Inside the strap that holds a wearer's hand in a prosthesis, the fixing screw would press on the back of the hand; this piece keeps it off the skin. The strap is 38 mm wide. Seen along the fingers, its inside has a flat 19 mm wide in the middle and then curves down on both sides at 31.25 mm radius through 39 degrees, before it turns more sharply. At the centre of that flat, the datum, stand a 15 mm washer 1 mm thick and a screw head 10.5 mm across and 1.6 mm high. The hand widens toward the fingers. Sweat, washing and daily rubbing are normal, and 100 are needed a year.

Washer and head stand 2.6 mm proud of the strap. Foam 4 mm thick, with a 16 mm hole round them, leaves the head 1.4 mm below the surface that touches the skin. The hole clears the washer by 0.5 mm all round.

The outline is a trapezium, 48 mm wide at the rear and 58 mm at the front, following the hand. At 58 mm it uses almost the whole of the 39 degree curve and stops before the sharper turn, where foam would crease. It runs from the strap's rear edge, 19 mm behind the screw, to 27 mm ahead, so it covers the strap's front edge by 8 mm.

The piece is die cut flat from foam sheet and takes its curve when it is stuck to the strap. The foam still has to pass a skin-contact evaluation.

CAD program (CadQuery, mm):

```python
"""Palm liner."""

import math
import cadquery as cq

STRAP_T = 1.5
STRAP_ARCH = 32
LINER = dict(thickness=4, flat=19, radius=STRAP_ARCH - STRAP_T / 2, rear=-19, front=27, rear_w=48, front_w=58)
LINER_HOLE = 16  # the strap screw's head and washer lie in it, below the face of the foam


def pad(thickness, flat, radius, rear, front, rear_w, front_w):
    """A trapezium of foam, curved down on both sides of a flat spine; the origin lies on its back."""
    sections = []
    for x, width in ((rear, rear_w), (front, front_w)):
        turn = (width - flat) / 2 / (radius - thickness / 2)

        def on_arc(r, angle):
            return (flat / 2 + r * math.sin(angle), -radius + r * math.cos(angle))

        face = radius - thickness
        sections.append(
            cq.Workplane("YZ", origin=(x, 0, 0))
            .moveTo(0, 0)
            .lineTo(flat / 2, 0)
            .threePointArc(on_arc(radius, turn / 2), on_arc(radius, turn))
            .lineTo(*on_arc(face, turn))
            .threePointArc(on_arc(face, turn / 2), (flat / 2, -thickness))
            .lineTo(0, -thickness)
            .close()
            .val()
        )
    half = cq.Solid.makeLoft(sections)
    return cq.Workplane(obj=half).mirror("XZ", union=True)


liner = pad(**LINER).cut(cq.Workplane("XY").cylinder(3 * LINER["thickness"], LINER_HOLE / 2))

result = liner
```
